Two upright plates 95 mm apart carry the pivot of a carrier's swing axle. On each side this part spaces and ties them, stops the axle's beam at the end of its swing, and holds a gas spring. Lengths run from the rear plate, heights from the beam's top when it is stopped. Both plates have 9 mm holes 27 and 46 mm up. A 5 mm thick, 30 mm wide bump stop with a 15 mm M6 stud meets the beam at 22 mm. The spring, threaded M24 × 1.5 over 75 mm, pushes down at 50 mm with 650 N. A cable plug on the axle lies across from 70.5 to 89.5 mm, its top 15 mm up. A wheel shock puts 6.2 kN on the stop. It works in mud, and 100 a year are needed.

Threads are needed in both ends, from below and right through, so a solid block is simpler than anything folded or welded. I saw 6061-T6 and mill it to 95 × 35 × 50 mm.

The M24 × 1.5 thread runs through the full 50 mm height and leaves 5.5 mm of wall at each side. At that section the shock bends it with 6.2 kN × 22/95 × 45 mm = 65 N m, even if the ends only rested on the plates. On 11 × 50²/6 = 4,583 mm³ that is 14 MPa.

Each end has two M8 threads 12 mm deep, 19 mm apart, which keep the block from turning. The M6 thread for the stop is 17 mm deep, so its 15 mm stud seats fully. From 66 mm on, the underside is cut up by 13 mm, which leaves 3 mm over the plug at full swing.

CAD program (CadQuery, mm):

```python
"""Strut. x runs forward from the rear plate, z up from the block's underside, which is 5 mm above the stopped beam's top."""

import cadquery as cq

LARGE = 30
FRAME_L = 510
POST_X = 135
BULKHEAD_X = POST_X + LARGE / 2
THICK = 10
PIVOT_SPAN = FRAME_L / 2 - BULKHEAD_X - THICK
STRUT_W = 35
STRUT_H = 50
STRUT_ROWS = (22, 41)
STRUT_RELIEF = (66, 13)
BUFFER_X = 22
SPRING_X = 50
SPRING_D = 24
PITCH = {2.5: 0.45, 3: 0.5, 4: 0.7, 5: 0.8, 6: 1, 8: 1.25, 10: 1.5}
TAP_DRILL = {2.5: 2.05, 3: 2.5, 4: 3.3, 5: 4.2, 6: 5, 8: 6.8, 10: 8.5}
TAP_DEPTH = {"cover": 11, "can": 14, "core M5": 15, "core M8": 19, "peg": 17, "strut": 12, "buffer": 17, "shield": 7}


def drill(body, plane, points, d, depth):
    return body.copyWorkplane(plane).pushPoints(points).hole(d, depth)


def tap(body, plane, points, d, depth):
    """A blind thread, with its core hole three pitches deeper."""
    body = drill(body, plane, points, d, depth)
    return drill(body, plane, points, TAP_DRILL[d], depth + 3 * PITCH[d])


rear = cq.Workplane("ZY")
front = cq.Workplane("YZ", origin=(PIVOT_SPAN, 0, 0))
underside = cq.Workplane("YX")
top = cq.Workplane("XY", origin=(0, 0, STRUT_H))

strut = cq.Workplane("XY").box(PIVOT_SPAN, STRUT_W, STRUT_H, centered=(False, True, False))
strut = strut.cut(
    cq.Workplane("XY")
    .box(PIVOT_SPAN, STRUT_W, STRUT_RELIEF[1], centered=(False, True, False))
    .translate((STRUT_RELIEF[0], 0, 0))
)
strut = tap(strut, rear, [(z, 0) for z in STRUT_ROWS], 8, TAP_DEPTH["strut"])
strut = tap(strut, front, [(0, z) for z in STRUT_ROWS], 8, TAP_DEPTH["strut"])
strut = tap(strut, underside, [(0, BUFFER_X)], 6, TAP_DEPTH["buffer"])
strut = drill(strut, top, [(SPRING_X, 0)], SPRING_D, STRUT_H)

result = strut
```
